A laptop stands upright on a moving robot, its lid slightly open, and two retainers must keep the top of its body from tipping forward. Each fixes to a support whose flat top has one M3 thread, 7 mm behind the laptop's rear face and 0.3 mm above its top edge. The body is 14 mm thick, and about 11 mm of free gap lies between it and the lid at the top. Allow 35 N forward on each during jolts; the retainer must come off with one screw when the laptop is taken out, and four are needed a year.

One hook over the top edge is enough, since the support already stands behind the laptop. PA12 from powder won't scratch the case and needs no tool for four pieces a year.

From its screw the arm reaches 7 + 14 + 0.3 = 21.3 mm forward, to just past the body's front. There a lip 3 mm thick drops 7 mm into the gap, and leaves about 8 mm to the lid.

The clip is 28 mm wide, to spread the push along the laptop's edge. With 35 N at the lip's end, bending at its root is 35 x 7 / (28 x 3² / 6) = 6 MPa, low for this nylon. The arm is 7 mm thick, so it hardly flexes. A single 3.4 mm hole takes the M3 screw, and the two long upper edges are rounded by 3 mm for the hands that reach past.

CAD program (build123d, mm):

```python
"""Top clip. The screw's axis is at x = y = 0, the support's flat top is z = 0, and +y runs forward over the laptop."""

from build123d import *

CLEAR = {2.5: 2.9, 3: 3.4, 4: 4.5, 5: 5.5, 6: 6.6}
PLAY = 0.3  # between the body's front and the lip, until a jolt closes it
LAPTOP = (350, 14, 268)
CLIP_W, CLIP_T, CLIP_LIP = 28, 7, 3


def drill(points, diameter, plane=Plane.XY, depth=None):
    with Locations(plane), Locations(*points):
        Hole(diameter / 2, depth)


RIB_SPINE = 14
TOP_CLIP = LAPTOP[1] + PLAY + RIB_SPINE / 2


def clip(reach, lip):
    with Locations((0, -RIB_SPINE / 2, 0)):
        Box(CLIP_W, RIB_SPINE / 2 + reach + lip, CLIP_T, align=(Align.CENTER, Align.MIN, Align.MIN))
    with Locations((0, reach, 0)):
        Box(CLIP_W, lip, CLIP_T, align=(Align.CENTER, Align.MIN, Align.MAX))
    drill([(0, 0)], CLEAR[3])


with BuildPart() as part:
    clip(TOP_CLIP, CLIP_LIP)
    fillet(part.edges().filter_by(Axis.Y).group_by(Axis.Z)[-1], 3)

result = part.part
```
